- Purpose: turn water from a soft hose through 90° and shoot it as a jet. One design serves three places in a pool cleaner: two in a suction duct, one over a paddle wheel.
- Datum: where the hose's axis crosses the jet's axis.
- Hose: PVC, 9 bore, 12 outside, held by a cable tie.
- Seats: ASA parts with a hole for an 8 mm stem along the jet's axis. The seat's face is 6.5 from the datum, with a notch 2.6 wide and 3.1 deep on the side away from the hose.
- In the duct, the jet must start beyond 21 from the datum to clear the wall. Over the paddle wheel, the vanes cross the jet's axis 36 away.
- Flow 10.5 L/min, leaving at about 12 m/s.
- It must not turn or work loose in chlorinated water.
- 300,000 a year.

The seats are ASA, so I mould the elbow in ASA too, and solvent cement can join them. A rib 2.4 wide drops into the seat's notch, so the elbow goes in one way only and the hose can't twist it.

10.5 L/min at 12 m/s needs 175 / 12 = 14.6 mm². The outlet is 4.3 across. The bore is slightly narrower at its root, 3.9, because its pin is drawn out through the tip.

The stem ends 25 from the datum, 4 past the duct's wall and, along the jet's axis, 11 short of the vanes. Its end is tapered to find the hole.

The hose barb is 14 long and 9.3 across, with a 10.3 mm edge. Its 6.6 bore ends in a flat, on which the nozzle's pin stands in the mould, so two straight pins meet cleanly and form the bend.

The model, in FreeCAD:

```python
"""Jet elbow. A barb along x and a nozzle along z: the two venturi jets and the turbine's jet."""

import math

import FreeCAD as App
import Part
from FreeCAD import Vector

CORE_LEAN = 0.011  # 0.6 degrees, on long cores
JET_D = 4
ELBOW_D = 8
ELBOW_L = 25
HOSE_BORE = 9
BARB_L = 14
BARB_BORE = 6.6
ELBOW_BARB_AT, ELBOW_SHOULDER, ELBOW_FLAT = 6.5, 6.5, 1.8
ELBOW_BODY_D = 10.8
KEY_W = 2.4
KEY_H = 3

X = Vector(1, 0, 0)
Z = Vector(0, 0, 1)


def barb(start, bore=HOSE_BORE):
    """Outer profile of a barb for a hose of that bore, from its root."""
    r = bore / 2 + 0.15
    return [(r, start), (r, start + BARB_L - 5), (r + 0.5, start + BARB_L - 4.5), (r - 0.4, start + BARB_L)]


def elbow_key():
    """The rib on an elbow's stem, opposite its barb."""
    reach = ELBOW_BODY_D / 2 - 0.2
    key = Part.makeBox(
        reach - ELBOW_D / 2 + 0.8, KEY_W, KEY_H + 0.5,
        Vector(-reach, -KEY_W / 2, ELBOW_SHOULDER - 0.5),
    )
    return key.makeFillet(0.3, [e for e in key.Edges if e.BoundBox.ZLength > KEY_H])


def elbow_bore():
    """The barb's bore; it ends in a flat, on which the nozzle's bore stands."""
    start, end = -2.5, ELBOW_BARB_AT + BARB_L
    length = end - start
    bore = Part.makeCone(BARB_BORE / 2 - length * CORE_LEAN, BARB_BORE / 2, length, Vector(start, 0, 0), X)
    return bore.cut(Part.makeBox(6.6, 8, 3, Vector(-4, -4, ELBOW_FLAT)))


r, body = ELBOW_D / 2 - 0.05, ELBOW_BODY_D / 2

# Body and nozzle, with the bottom corner rounded
corner = 3
middle = corner * math.sqrt(0.5)
arc = Part.Arc(
    Vector(body - corner, 0, -body),
    Vector(body - corner + middle, 0, -body + corner - middle),
    Vector(body, 0, -body + corner),
).toShape()
sides = Part.makePolygon([
    Vector(body, 0, -body + corner),
    Vector(body, 0, ELBOW_SHOULDER - 0.1),
    Vector(r, 0, ELBOW_SHOULDER),
    Vector(r, 0, ELBOW_L - 4),
    Vector(r - 0.6, 0, ELBOW_L),
    Vector(0, 0, ELBOW_L),
    Vector(0, 0, -body),
    Vector(body - corner, 0, -body),
])
stem = Part.Face(Part.Wire([arc] + sides.Edges)).revolve(Vector(0, 0, 0), Z, 360)

# Barb
points = [(0, 0), (barb(0)[0][0], 0), *barb(ELBOW_BARB_AT)[1:], (0, ELBOW_BARB_AT + BARB_L), (0, 0)]
profile = Part.makePolygon([Vector(height, 0, radius) for radius, height in points])
hose_barb = Part.Face(profile).revolve(Vector(0, 0, 0), X, 360)

elbow = stem.fuse(hose_barb).removeSplitter()
elbow = elbow.fuse(elbow_key()).removeSplitter()
elbow = elbow.cut(elbow_bore())
elbow = elbow.cut(Part.makeCone(
    JET_D / 2 - 0.05, JET_D / 2 + 0.17, ELBOW_L - ELBOW_FLAT, Vector(0, 0, ELBOW_FLAT)
))

result = elbow.removeSplitter()
Part.show(result)
```
